A helicopter's swashplate has a turning ring and a standing ring with a thin ball bearing between them. This part is the standing ring. Four control links tilt it by up to 15° in any direction. Datum: the centre of tilt, z upward along the mast.

- Bearing: 25 x 32 x 4 mm, from z = -9.5 to -5.5. It is fitted from above.
- Links: four balls at 90°, with their centres at z = 0 and 35 mm from the axis. Each stands on a seat at 31 mm, held by an M2 screw. The links hang downward.
- Turning ring: its link ends reach down to z = -3.75, and its screw heads sweep out to a radius of 26.4 mm.
- Load: up to 70 N along z at each ball with the servos stalled.
- Dust and vibration; 10 a year.

The balls must lie in the plane of the tilt centre, or tilting would also shift them sideways. The bearing lies below that plane, and the turning ring's links sweep between. So the ring stays low, from z = -10.5 to -5.5, and four posts rise from its arms to z = 3. They begin at a radius of 27 mm, 0.6 mm outside the sweeping screw heads.

It is milled from 6061-T6 plate in one piece, since joints at the posts would add play to the controls. The bearing sits in a seat of 32.02 mm, bonded, on a 1 mm ledge. About 3 mm of wall surround it.

The arms are 7 mm wide and 5 mm thick. At the ring, 70 N × 16 mm on 29 mm³ gives 38 MPa.

Under each post the outer corner is cut away at 30°, over 6 mm of height. Without this the arms would meet the hanging links before 15° of tilt. It is anodised, with seat and threads masked.

The model, in build123d:

```python
"""Swash outer ring."""

import math
from build123d import *

BOND = 0.02
LEAD_IN = 0.3
SWASH_OUTER_R = 31
SWASH_BEARING_Z = -9.5
SWASH_RELIEF = 6
SWASH_RELIEF_ANGLE = 30
LEVER_T = 4
Z = Vector(0, 0, 1)
DOWN = (Align.CENTER, Align.CENTER, Align.MAX)


def at(origin, z=Z, x=None):
    return Location(Plane(origin, x_dir=x, z_dir=z))


def polar(r, degrees):
    return r * math.cos(math.radians(degrees)), r * math.sin(math.radians(degrees))


def outline(points):
    """A polygon; a third number rounds that corner."""
    with BuildSketch() as sketch:
        Polygon(*[p[:2] for p in points], align=None)
        for x, y, r in (p for p in points if len(p) == 3):
            fillet(sketch.vertices().sort_by_distance((x, y, 0))[0], r)
    return sketch.sketch


def bore(d, depth, *places):
    with Locations(*places):
        Cylinder(d / 2, depth, align=DOWN, mode=Mode.SUBTRACT)


def fit_bore(d, depth, *places):
    """A reamed or bored hole with a lead-in."""
    bore(d, depth, *places)
    with Locations(*places):
        Cone(d / 2, d / 2 + LEAD_IN, LEAD_IN, align=DOWN, mode=Mode.SUBTRACT)


low, top, post = SWASH_BEARING_Z - 1, SWASH_BEARING_Z + 4, SWASH_OUTER_R - LEVER_T
with BuildPart() as part:
    with BuildSketch(Plane.XY.offset(low)) as plan:
        Circle(19)
        Rectangle(2 * SWASH_OUTER_R, 7)
        Rectangle(7, 2 * SWASH_OUTER_R)
        fillet([v for v in plan.vertices() if abs(math.hypot(v.X, v.Y) - 19) < 0.01], 4)
    extrude(amount=top - low)
    with BuildSketch(Plane.XY.offset(top)):
        with PolarLocations(post + LEVER_T / 2, 4):
            Rectangle(LEVER_T, 7)
    extrude(amount=3 - top)
    inset = SWASH_RELIEF * math.tan(math.radians(SWASH_RELIEF_ANGLE))
    bevel = Plane.XZ * outline([(SWASH_OUTER_R - inset, low), (SWASH_OUTER_R, low), (SWASH_OUTER_R, low + SWASH_RELIEF)])
    for a in range(0, 360, 90):
        extrude(Rot(Z=a) * bevel, 4, both=True, mode=Mode.SUBTRACT)
    fit_bore(32 + BOND, 4, Pos(Z=top))  # seat of a 6705 bearing
    bore(30, top - low, Pos(Z=top))
    bore(2, LEVER_T, *[at((*polar(SWASH_OUTER_R, a), 0), polar(1, a)) for a in range(0, 360, 90)])

result = part.part
```
